Pellets fall by gravity from a receiver on a top plate to the side of an extruder's feed block, and this part leads them there. Taking the middle of the block's port as datum, 30 mm wide and 39 mm high with corners of 6 mm radius in a vertical face, the plate's 38 mm outlet lies 96 mm ahead, 42 mm to one side and 114.5 mm up; the block has M5 threads 30 mm to the other side, 27.5 mm below and 2.5 mm above the datum, and blows cooling air out 27 mm to each side and 13.5 mm below it. Two 4.8 mm screws pass up through the plate 33 mm either side of a line 8 mm beyond the outlet's middle, the block may reach 65 °C, and 1,500 chutes are wanted each year.

The two openings fix the slope. A straight line between them drops 114.5 mm over 105 mm, or 47°, and I keep the tube straight so that nothing slows the pellets.

It is moulded in glass-filled PA6, which stands a 65 °C block. The wall is 3 mm. The bore narrows from 44 mm at the top, wider than the outlet so that no ledge catches pellets, to 30 mm at the foot, the port's own width. The taper also frees the mould's core.

Each end has a 3 mm flange. The upper one lies flat under the plate and is held by the screws that pass through it. The lower flange reaches to one side only, where the block has its threads. A 7 mm hole lets cooling air through it, and the air on the other side blows out freely.

The tube alone doesn't close the port. On the outlet's side the port's lower corner reaches 2.8 mm past the tube's outside, and would let pellets fall out through a gap about 12 mm long and 3 mm wide. So the foot has a lip round that corner that stands 5 mm out from the tube and covers the gap by 2 mm; its front is square to the tube's axis, with draft, so that the mould still opens. With the tube's wall the lip is 8 mm thick, which slows the moulding and may leave a sink mark some tenths of a millimetre deep, too shallow for a pellet.

The mould parts in the upright plane through the tube's axis, and its two halves form both flanges and the lip; only the core needs a slide. The holes are drilled in a jig.

The part in FreeCAD (millimetres):

```python
"""Chute. It is built along z, which runs up the sloping tube from an origin in the block's face, 0.5 mm above the middle of the port."""

import math
import FreeCAD as App
import Part
from FreeCAD import Vector

DRAFT = 0.6
RISE = math.tan(math.radians(DRAFT))
CLEAR = {3: 3.4, 4: 4.5, 5: 5.5, 6: 6.6, 8: 9, 10: 11, 12: 13.5, 16: 17.5, 24: 25}  # ISO 273
TOP_PLATE = (150, 162)
HEAD_X = 72
BARREL_Y = 78
FEED_BLOCK = 76
FEED_Z = (-3, 62)
PORT_Z = (16, 55)
OUTLET = (206, 36)
CHUTE = (36, 50)
X, Y, Z = Vector(1, 0, 0), Vector(0, 1, 0), Vector(0, 0, 1)


def on(way, x=0, y=0, z=0):
    """The plane through a point that looks along a way."""
    return App.Placement(Vector(x, y, z), App.Rotation(Z, way))


def outline(points):
    """A face through points (x, y) or (x, y, corner radius)."""
    at, corners = [Vector(p[0], p[1], 0) for p in points], []
    for k, p in enumerate(points):
        if len(p) < 3:
            corners.append([at[k]])
            continue
        back = (at[k - 1] - at[k]).normalize()
        ahead = (at[(k + 1) % len(at)] - at[k]).normalize()
        r, half = p[2], back.getAngle(ahead) / 2
        middle = (back + ahead).normalize()
        corners.append([at[k] + back * (r / math.tan(half)),
                        at[k] + middle * (r * (1 / math.sin(half) - 1)),
                        at[k] + ahead * (r / math.tan(half))])
    edges = []
    for here, there in zip(corners, corners[1:] + corners[:1]):
        if len(here) > 1:
            edges.append(Part.Arc(*here).toShape())
        if (here[-1] - there[0]).Length > 1e-6:
            edges.append(Part.LineSegment(here[-1], there[0]).toShape())
    return Part.Face(Part.Wire(edges))


def slab(face, plane, start, end):
    """Extrudes a face from one height over the plane to another."""
    solid = face.translated(Z * start).extrude(Z * (end - start))
    return solid.transformed(plane.toMatrix())


def above(plane):
    """A block that fills the space on the upper side of a plane."""
    return Part.makeBox(800, 800, 400, Vector(-400, -400, 0)).transformed(plane.toMatrix())


def holes(plane, at, d, low):
    """Drills through a flange, from a height over the plane."""
    return [Part.makeCylinder(d / 2, CHUTE_FLANGE + 2, Vector(x, y, low)).transformed(plane.toMatrix()) for x, y in at]


CHUTE_SCREWS = [(30, z) for z in (8, 38)]
AIR_Y = (-27, 27)
AIR_Z = 22
CHUTE_LOW = Vector(HEAD_X + FEED_BLOCK / 2, BARREL_Y, PORT_Z[0] + 20)
CHUTE_HIGH = Vector(OUTLET[0], OUTLET[1], TOP_PLATE[0])
CHUTE_FLANGE, CHUTE_TIP = 3, 32
CHUTE_WAY = CHUTE_HIGH - CHUTE_LOW
RECEIVER_FOOT = App.Placement(CHUTE_HIGH, App.Rotation(Z, math.degrees(math.atan2(CHUTE_WAY.y, CHUTE_WAY.x))))  # it stands in line with the chute
FOOT_SCREWS = [(8, 33), (8, -33)]
ACROSS = RECEIVER_FOOT.Rotation.multVec(Y)
CHUTE_AXIS = App.Placement(CHUTE_LOW, App.Rotation(ACROSS.cross(CHUTE_WAY), ACROSS, CHUTE_WAY, "ZXY"))  # the piece lies along its z
CHUTE_FOOT = CHUTE_AXIS.inverse() * App.Placement(Vector(CHUTE_LOW.x, BARREL_Y, 0), App.Rotation(Y, Z, X, "ZXY"))
CHUTE_TOP = CHUTE_AXIS.inverse() * RECEIVER_FOOT
CHUTE_CUTS = {"foot holes": holes(CHUTE_FOOT, CHUTE_SCREWS, CLEAR[5], -1),
              "air hole": holes(CHUTE_FOOT, [(AIR_Y[1], AIR_Z)], 7, -1),
              "top holes": holes(CHUTE_TOP, FOOT_SCREWS, CLEAR[5], -CHUTE_FLANGE - 1)}


CHUTE_LIP = 5  # out from the tube, round the port's lower corner, which reaches 2.8 past it


def chute_cone(wall):
    length, (foot, top) = CHUTE_WAY.Length, CHUTE
    radius = lambda s: (foot + (top - foot) * s / length) / 2 - wall
    return Part.makeCone(radius(-45), radius(length + 45), length + 90, Vector(0, 0, -45))


def chute_moulding():
    """A tapered tube with a flange under the top plate, and half a flange on the feed block, whose port a lip closes on the other side."""
    foot = slab(outline([(-9, FEED_Z[0] + 1), (37, FEED_Z[0] + 4, 6), (37, FEED_Z[1] - 4, 12), (-9, FEED_Z[1] + 8)]), CHUTE_FOOT, 0, CHUTE_FLANGE)
    foot = foot.common(above(on(Y)))

    top = slab(outline([(-48, 0), (-36, -42, 16), (32, -42, 16), (44, 0), (32, 42, 16), (-36, 42, 16)]), CHUTE_TOP, -CHUTE_FLANGE - 0.4, 0)
    under = CHUTE_TOP.multVec(Vector(0, 0, -CHUTE_FLANGE - 0.35))
    for side in (1, -1):
        way = CHUTE_TOP.Rotation.multVec(Z) - Y * (side * RISE)
        top = top.common(above(on(way, under.x, under.y, under.z)))

    lip = chute_cone(-CHUTE_LIP).common(above(CHUTE_FOOT))
    lip = lip.common(above(on(Y * -1)))
    lip = lip.common(above(on(Y * RISE - Z)))  # its front, with draft

    tube = chute_cone(0).common(above(CHUTE_FOOT)).cut(above(CHUTE_TOP))
    body = tube.multiFuse([foot, top, lip]).removeSplitter()
    body = body.common(above(on(X * -1, CHUTE_TIP)))
    return body.cut(chute_cone(3))


p = chute_moulding()
for tools in CHUTE_CUTS.values():
    for tool in tools:
        p = p.cut(tool)

result = p.removeSplitter()
Part.show(result)
```
